- Turns the pull of a servo's rod into the swing of a drone's aileron, 35° up and 15° down.
- Datum: wing section nose, y aft, z up, mm.
- Hinge line: (165, 22.9), on the upper surface.
- Rod's pin: 2 diameter at (167, -19), in a fork with a 2.2 slot.
- Inside the aileron a 12 mm carbon tube at (188, 7.3) takes the moment along the span. A rib stands flat against one side of the horn.
- The aileron's front spar: rear face at y = 169.5 at z = 16.5, leaning back to y = 176.7 at the underside, z = -5.7.
- Upper skin at about z = 20 over the tube.
- Load along the rod: up to 14 N in steady use and 32 N when the servo stalls, both at full up. The servo gives 0.25 and 0.6 N·m on a 25 mm arm, which then stands at 48° to the rod.
- Outdoors, dry. 4 a year.

The fork's slot fixes the thickness at 2 mm, which leaves 0.2 mm of play. Phenolic laminate is stiff at that thickness, glues well to wood and carbon, and holds a small pin hole without a bush.

The root is a plate about 24 mm wide, from just below the wing's underside to z = 16.5. It rings the tube with a 12.2 mm hole and at least 3 mm of material, so the moment passes into the tube through a full ring of glue, and the rib beside it adds a flat bond. Its front edge is sloped to clear the spar.

Below the wing the neck tapers to a 3.2 mm radius round the eye. Bending is worst at full up, where the rod lies at 63° to the neck: of the 32 N on the pin, 29 N acts across it, 15.7 mm from the root's front corner. The neck is 9.4 mm wide there, so the stress is about 15 MPa, far below the 100 MPa or so that the laminate bears.

The eye lies nearly straight under the hinge, 42 mm away. The laser cuts the outline, and the eye is drilled to 2.05 mm in a jig, because its fit sets the play in the control.

The model, in build123d:

```python
"""Aileron horn. Its root rings the torque tube."""

from build123d import *

GLUE = 0.2  # play across the tube's bonded hole
RUN = 0.05
CLEVIS_PIN = 2
HORN_T, HORN_R = 2, 3.2
AILERON_HORN = ([(177.8, -6.4), (176, 16.5), (200, 16.5), (200, -5.5)], (167, -19))  # root, eye
TORQUE_TUBE = (188, 7.3)
TORQUE_D = 12


def plate(sketch, thickness):
    """A flat piece across x."""
    with BuildPart() as piece:
        extrude(Plane.YZ * sketch, amount=thickness / 2, both=True)
    return piece.part


def make_horn(root, eye):
    """A control horn: a root that is bonded to a rib, and a neck that runs out to the eye."""
    towards = (Vector(eye) - (Vector(root[0]) + Vector(root[-1])) / 2).normalized()
    sides = [Vector(eye) + towards.rotate(Axis.Z, turn) * HORN_R for turn in (-90, 90)]
    last, first = sorted(sides, key=lambda side: (side - Vector(root[0])).length)
    with BuildSketch() as outline:
        with BuildLine():
            Polyline(last, *root, first)
            ThreePointArc(first, Vector(eye) + towards * HORN_R, last)
        make_face()
        with Locations(eye):
            Circle((CLEVIS_PIN + RUN) / 2, mode=Mode.SUBTRACT)
    return plate(outline.sketch, HORN_T)


with BuildPart() as piece:
    add(make_horn(*AILERON_HORN))
    with Locations(Plane.YZ * Pos(*TORQUE_TUBE)):
        Hole((TORQUE_D + GLUE) / 2)

result = piece.part
```
